In a pan-tilt camera head, this piece stands on the pan servo's horn and carries the tilt servo. Datum: centre of the horn's top face, z up, x along the tilt axis.

- Horn: 22 mm across, four M2 threads on a 16 mm circle, free to be set on any tooth of its spline. A centre screw head 5.7 mm across stands 1.7 mm proud.
- Tilt servo: 20 mm wide in y, lower end at z 11.1, between x -14.45 and 22.25.
- Its lower ear has holes at y ±5, z 6.55; the ear's back face is at x 12.25. A plate behind the servo has matching 3.4 mm holes, inner face at x -14.75.
- Both are screwed on from outside, with no room for a spanner inside.
- Carries 0.2 kg; either servo may stall at 0.85 N m.
- 20 a year.

Two upright faces 27 mm apart and a floor make a U, folded from 1.5 mm 5052-H32. The legs are 11.1 mm high, so the servo's end stands on both while the screws go in. They are 22 mm deep with 1.5 mm corner radii, so they support nearly its full width.

Plain sheet would give an M3 screw only three turns of thread. The legs therefore have 4.2 mm reamed seats for clinch nuts. These holes are drilled after folding, so that the bends cannot shift them.

The U's middle lies 1.25 mm to one side of the horn, so the floor holes are offset by that. With the four M2 holes on the axes, one screw head would reach 11.15 mm from the U's middle, over the bend that starts at 10.5 mm. Turned 45°, the heads end at 8.8 mm. A tilt stall then pulls 850 / 11.3 = 75 N on two screws. A 6.5 mm centre hole clears the horn's screw.

The part in FreeCAD (millimetres):

```python
"""Cradle. A U that holds the tilt servo's lower ear and the plate behind it PILLAR_L apart, as two pillars do at the upper ear: the ear is screwed on to one leg and the back plate on to the other, both from outside.

The origin is the middle of the U, on the underside of its floor; the horn's centre is at x = 1.25."""

import math

import FreeCAD as App
import Part
from FreeCAD import Vector

ALU_T = 1.5
BEND_R = 1.5
M2_CLEAR = 2.4
SERVO_L = 40.4
SERVO_AX = 10.1
SERVO_EAR_T = 2.5
SERVO_HOLES = (49.5, 10)
HORN_CIRCLE = 16
SERVO_MID = SERVO_AX - SERVO_L / 2
PILLAR_L = 27
CRADLE_D, CRADLE_R = 22, 1.5
CRADLE_HOLE = 6.5
CRADLE_TURN = 45  # of the pan horn's screws, which then clear the bends
TILT_RISE = 41.4  # from the pan horn to the tilt axis
CLINCH_D = 4.2
CRADLE_H = TILT_RISE + SERVO_MID - SERVO_L / 2  # the servo's end stands on both legs
CRADLE_BOLT_Z = TILT_RISE + SERVO_MID - SERVO_HOLES[0] / 2
TILT_SERVO_X = (PILLAR_L - SERVO_EAR_T) / 2
CRADLE_X = TILT_SERVO_X - PILLAR_L / 2


def channel(width, height):
    """A bent U, open towards +y, with the outside of its web on y = 0."""
    outer_r = BEND_R + ALU_T
    outer = width / 2
    inner = outer - ALU_T
    bend = outer - outer_r  # x of the bends' centres

    def line(x1, y1, x2, y2):
        return Part.makeLine(Vector(x1, y1, 0), Vector(x2, y2, 0))

    def arc(x, radius, start):
        return Part.makeCircle(radius, Vector(x, outer_r, 0), Vector(0, 0, 1), start, start + 90)

    return Part.Face(Part.Wire([
        line(-outer, height, -outer, outer_r),
        arc(-bend, outer_r, 180),
        line(-bend, 0, bend, 0),
        arc(bend, outer_r, 270),
        line(outer, outer_r, outer, height),
        line(outer, height, inner, height),
        line(inner, height, inner, outer_r),
        arc(bend, BEND_R, 270),
        line(bend, ALU_T, -bend, ALU_T),
        arc(-bend, BEND_R, 180),
        line(-inner, outer_r, -inner, height),
        line(-inner, height, -outer, height),
    ]))


section = channel(PILLAR_L, CRADLE_H)
section.rotate(Vector(0, 0, 0), Vector(1, 0, 0), 90)
section.translate(Vector(0, -CRADLE_D / 2, 0))
cradle = section.extrude(Vector(0, CRADLE_D, 0))

leg_corners = [
    e for e in cradle.Edges
    if abs(e.CenterOfMass.z - CRADLE_H) < 1e-3
    and abs(abs(e.CenterOfMass.y) - CRADLE_D / 2) < 1e-3
]
cradle = cradle.makeFillet(CRADLE_R, leg_corners)

# seats of four M3 clinch nuts
holes = [
    Part.makeCylinder(CLINCH_D / 2, 2 * PILLAR_L, Vector(-PILLAR_L, y, CRADLE_BOLT_Z), Vector(1, 0, 0))
    for y in (-SERVO_HOLES[1] / 2, SERVO_HOLES[1] / 2)
]

holes.append(Part.makeCylinder(CRADLE_HOLE / 2, ALU_T, Vector(-CRADLE_X, 0, 0)))
for i in range(4):
    angle = math.radians(CRADLE_TURN + 90 * i)
    x = -CRADLE_X + HORN_CIRCLE / 2 * math.cos(angle)
    y = HORN_CIRCLE / 2 * math.sin(angle)
    holes.append(Part.makeCylinder(M2_CLEAR / 2, ALU_T, Vector(x, y, 0)))

result = cradle.cut(holes)
Part.show(result)
```
